An underwater vehicle reads its depth from a pressure transducer on the underside of a dry thruster pod. The pod is a 6061 aluminium tube, 72 mm outside and 64 mm inside; the transducer's axis points at the tube's axis, 58 mm from the tube's open end. Design the seat that joins the two. The transducer has an M10 × 1 thread 7 mm long, and an O-ring under a hexagon, 19 mm across flats, that needs a flat, square face; its leads go on into the pod. Sea water presses with 1.0 MPa. Twelve a year.

An O-ring cannot seal on a round tube, so the seat is a flat-faced plug let into the wall. It is of 6061 like the tube, and is turned from bar and welded in.

At Ø22, with 0.5 mm chamfers, a flat of 21 mm remains under the 19 mm hexagon.

The length of 10 mm follows from the tube. The face stands 4 mm above the crown, which lifts it clear of the weld. The wall takes another 4 mm. At the boss's rim the tube's inner wall lies only 30.05 mm from the axis, and the boss ends at 30, so it fills the wall but for its chamfered edge.

The M10 × 1 thread goes right through, which lets the leads pass and engages all 7 mm of the transducer. It is tapped after welding, since the heat would pull a finished thread. The same heat would pull the O-ring's face, so the boss is turned 0.3 mm long, and the face is skimmed to the drawn length and chamfered in the same setting as the thread, which leaves it flat and square. Water pushes the hexagon onto its seat, so pressure does not load the thread.

The model, in build123d:

```python
"""Sensor boss.

z = 0 is its end inside the pod, 30 mm from the tube's axis; +Z points outward, down on the vehicle, to the transducer's seat at z = 10.
"""

from math import acos, sin, tan
from build123d import *

BOSS_D = 22
BOSS_LENGTH = 10
Z = Vector(0, 0, 1)
COARSE = {2: 0.4, 2.5: 0.45, 3: 0.5, 4: 0.7, 5: 0.8, 6: 1}


def at(origin, z=Z, x=None):
    return Plane(Vector(origin), x_dir=x, z_dir=z).location


def rounded_path(points, radii, closed=False):
    """Lines through the points; a corner with a radius is rounded, one with a negative figure is chamfered."""
    points, spans, edges = [Vector(p) for p in points], [], []
    for k, (p, r) in enumerate(zip(points, radii)):
        if not r or (not closed and k in (0, len(points) - 1)):
            spans.append((p, None, p))
            continue
        a, b = (points[k - 1] - p).normalized(), (points[(k + 1) % len(points)] - p).normalized()
        half = acos(a.dot(b)) / 2
        back = r / tan(half) if r > 0 else -r
        spans.append((p + a * back, p + (a + b).normalized() * (r / sin(half) - r) if r > 0 else None, p + b * back))
    for k, (start, middle, end) in enumerate(spans):
        if (end - start).length > 1e-6:
            edges.append(Edge.make_line(start, end) if middle is None else Edge.make_three_point_arc(start, middle, end))
        following = spans[(k + 1) % len(spans)][0]
        if (closed or k + 1 < len(spans)) and (following - end).length > 1e-6:
            edges.append(Edge.make_line(end, following))
    return Wire(edges)


def outline(*corners):
    """A sketch on XY through corners (x, y) or (x, y, radius)."""
    face = Face(rounded_path([c[:2] for c in corners], [c[2] if len(c) > 2 else 0 for c in corners], closed=True))
    return face if face.normal_at().Z > 0 else -face


def half_section(*corners):
    """A sketch to revolve about Z, through corners (diameter, z) or (diameter, z, radius)."""
    return Plane.XZ * outline(*[(c[0] / 2, *c[1:]) for c in corners])


def hole(start, along, d, depth, **more):
    """A drilled hole; more: countersink (diameter), ream (diameter)."""
    return dict(at=Vector(start), along=Vector(along).normalized(), d=d, depth=depth, **more)


def tapped(start, along, size, depth, pitch=None, through=False):
    """A tapped hole with so much thread."""
    lead = pitch or COARSE[size]
    drilled = depth + (4 if through else 2) * lead
    return hole(start, along, round(size - lead, 2), drilled, tap=size, tap_depth=depth + through * 2.5 * lead, **({"pitch": pitch} if pitch else {}))


def drill(holes):
    """Cuts the holes from the part that is being built."""
    for h in holes:
        bore, depth = h.get("ream", h["d"]), h["depth"]
        top = h.get("tap", bore)
        mouth = h.get("countersink", top)
        wall = [(mouth, 1), (mouth, 0), (top, (top - mouth) / 2)] if mouth > top else [(top, 1)]
        if "tap" in h:
            wall += [(top, -h["tap_depth"]), (bore, -h["tap_depth"])]
        cutter = Solid.revolve(half_section((0, 1), *wall, (bore, -depth), (0, -depth - 0.3 * bore)), 360, Axis.Z)
        add(at(h["at"], -h["along"]) * cutter, mode=Mode.SUBTRACT)


BOSS_HOLES = [tapped((0, 0, BOSS_LENGTH), -Z, 10, BOSS_LENGTH, 1, True)]

with BuildPart() as part:
    revolve(half_section((0, 0), (BOSS_D, 0, -0.5), (BOSS_D, BOSS_LENGTH, -0.5), (0, BOSS_LENGTH)), Axis.Z)
    drill(BOSS_HOLES)

result = part.part
```
